A welding torch sits beside the end of an open bracket, 281 mm beyond the robot's tool flange. The bracket's two side plates, 6 mm thick, have their inner faces 128 mm apart, and this piece ties them together at the torch end.

Each plate is fixed to it with four M4 screws on a 60 mm square. On one side the same screws also hold the torch's collision sensor, whose 5 mm thick flange lies on the plate. The plates are 74 mm wide at their end, 37 mm beyond the middle of these screws, and widen toward the flange. A knock of 50 N at the wire's tip, 410 mm further out, twists the piece with 20 N m before the sensor gives way. Torch, sensors and bracket together may weigh 6 kg. Needed: 100 a year.

The tie needs two square end faces and metal at four corners, and nothing in between. Square tube has just that: 70 x 70 mm, 10 mm wall, in 6061-T6, sawn to 128 mm.

The screws' 60 mm square puts every hole in the middle of a 10 mm thick corner, 5 mm from both outer faces. Each is tapped M4, 12 mm deep, from its own end. The sensor's M4 x 20 screws pass 11 mm of flange and plate and still hold over 9 mm.

The piece weighs 2,400 mm² × 128 mm × 2.7 g/cm³ = 0.83 kg. A solid bar would weigh 1.7 kg, a large share of the 6 kg allowed.

The knock's 20 N m is shared by four screws 42 mm from the centre, about 120 N each, which friction under the heads carries. At 70 mm the tube's faces stay 2 mm or more inside the plates' edges.

CAD program (build123d, mm):

```python
"""Bracket head."""

from build123d import *

BRACKET_W = 128
BRACKET_HEAD_W = 70
BRACKET_HEAD_SCREW = 30
PITCH = {3: 0.5, 4: 0.7, 5: 0.8, 6: 1, 8: 1.25, 10: 1.5, 12: 1.75, 16: 2, 20: 2.5}
XP = (1, 0, 0)
YP = (0, 1, 0)
ZP = (0, 0, 1)
SIDES = (-1, 1)
CUT = Mode.SUBTRACT
HANGING = (Align.CENTER, Align.CENTER, Align.MAX)


def frame(at, way, across=None):
    """A place whose z axis points along way."""
    return Plane(origin=at, z_dir=way, x_dir=across or (YP if abs(way[0]) == 1 else ZP if way[0] else XP)).location


def both(size, middle=0):
    return middle - size / 2, middle + size / 2


def holes(way, points, d, depth):
    """Holes into a face that looks along way."""
    with Locations(*[frame(p, way) for p in points]):
        Cylinder(d / 2, depth, align=HANGING, mode=CUT)


def blind_taps(way, points, size, depth):
    """Tapped holes, drilled three pitches deeper than the thread."""
    holes(way, points, size, depth)
    holes(way, points, size - PITCH[size], depth + 3 * PITCH[size])


def on_z(points, z):
    return [(x, y, z) for x, y in points]


HEAD_SCREWS = [(x, y) for x in both(2 * BRACKET_HEAD_SCREW) for y in both(2 * BRACKET_HEAD_SCREW)]

with BuildPart() as head:
    Box(BRACKET_HEAD_W, BRACKET_HEAD_W, BRACKET_W)
    Box(BRACKET_HEAD_W - 20, BRACKET_HEAD_W - 20, BRACKET_W, mode=CUT)
    for side in SIDES:
        blind_taps((0, 0, side), on_z(HEAD_SCREWS, side * BRACKET_W / 2), 4, 12)

result = head.part
```
